A sensor chip on a circuit board reads the angle of a servo's output shaft from a magnet that turns with it. This part carries the magnet.

- Shaft end: a steel stub, 5.03 mm in diameter and 3.6 mm long, behind a shoulder of about 8 mm.
- Magnet: a neodymium disc, 6 × 2.5 mm, magnetised across.
- Board: its near face lies 8.0 mm from the shoulder and is bare there. The chip sits on the far face, on the shaft's axis, and reads through the board's 1.6 mm. The magnet should be as close as is safe; end play moves the shaft up to 0.2 mm away from the board, never closer.
- Steel close behind the magnet would draw off its field.
- A fixed bush ends 0.5 mm from the shoulder, on the side away from the stub.
- No load but the magnet's own weight; dry air.
- 3,000 a year.

Field and position matter here, not strength. Aluminium 6061 doesn't disturb the field and turns quickly from bar.

At 7.3 mm long, the holder leaves 0.7 mm to the board. The magnet sits flush in a pocket 2.5 mm deep and 6.05 mm wide, which leaves a thin film for glue.

The 5 mm bore presses onto the stub. Because the stub is 3.6 mm long and the pocket's floor lies at 4.8 mm, 1.2 mm of air separates steel from magnet.

Bore and pocket are cut from the same end in one holding. They share an axis, so the magnet does not wobble over the chip and falsify the angle.

The outside is a plain 9 mm cylinder, with about 1.5 mm of wall round the magnet. Chamfers of 0.3 mm at the rims start the stub and the magnet.

The part in CadQuery (millimetres):

```python
"""Magnet holder. Keeps the magnet clear of the steel shaft and close behind the board."""

import cadquery as cq

LEAD_IN = 0.3  # chamfer on seats and spigots
STUB_D = 5
HOLDER_D, HOLDER_L, MAGNET_D, MAGNET_T, GLUE_PLAY = 9, 7.3, 6, 2.5, 0.05

holder = (
    cq.Workplane("XY")
    .circle(HOLDER_D / 2)
    .extrude(HOLDER_L)
    .faces(">Z")
    .workplane()
    .cboreHole(STUB_D, MAGNET_D + GLUE_PLAY, MAGNET_T)
    .faces("<Z or >Z")
    .edges()
    .chamfer(LEAD_IN)
)

result = holder
```
